A tracked robot tows its fire hose by a 50 mm wide webbing strap, and this part is what the strap is choked round and stowed on. It spans two upright steel hull plates, each 8 mm thick, whose inner faces are 354 mm apart. Each plate has a 20.5 mm hole on one common level axis, 140 mm above the ground. The strap can pull with 2.6 kN at mid-span, straight back and 4 degrees down. Outside each plate 60 mm is free. The part goes in while the hull is being put together and stays for life, in mud and water; 100 are needed a year.

The strap's pull makes this a beam in bending. Between the middles of the plates the span is 362 mm, so the moment is at most 2,600 × 0.362 / 4 = 235 N m. A 25 mm round bar sees 153 MPa, against 345 MPa yield for S355 at this thickness. A plain 20 mm bar would see 300 MPa, which leaves little for a snatch.

I turn the ends down to 20 mm to enter the plates' holes. The shoulders are 354 mm apart, so they also set the distance between the plates during welding. Each end is 16 mm long and stands 8 mm proud outside, where a 5 mm fillet weld runs all round it. Each weld carries half the pull, 1.3 kN. It also clamps the bar's end, which puts up to 2,600 × 0.362 / 8 = 118 N m of bending on it: 106 MPa in its 3.5 mm throat, against about 240 MPa allowed for a fillet weld in S355. S355 welds readily to the hull. The middle stays plain and round, with 0.5 mm chamfers at the shoulders, so nothing there cuts the webbing.

CAD program (CadQuery, mm):

```python
"""Drag bar. Its shoulders lie on the hull's sides; its ends pass through them, with a 5 mm fillet weld all round outside.
z runs along the bar from its middle; in the hull it lies level, from plate to plate."""

import cadquery as cq

HULL_HALF = 185
SIDE_T = 8
HULL_IN = HULL_HALF - SIDE_T
DRAG_BAR_D = 25
DRAG_PILOT = (20, 16)

pilot, end = DRAG_PILOT[0] / 2, HULL_IN + DRAG_PILOT[1]
pilots = cq.Workplane("XY").cylinder(2 * end, pilot).edges("%CIRCLE").chamfer(1)
bar = (
    cq.Workplane("XY")
    .cylinder(2 * HULL_IN, DRAG_BAR_D / 2)
    .edges("%CIRCLE")
    .chamfer(0.5)
    .union(pilots)
)

result = bar
```
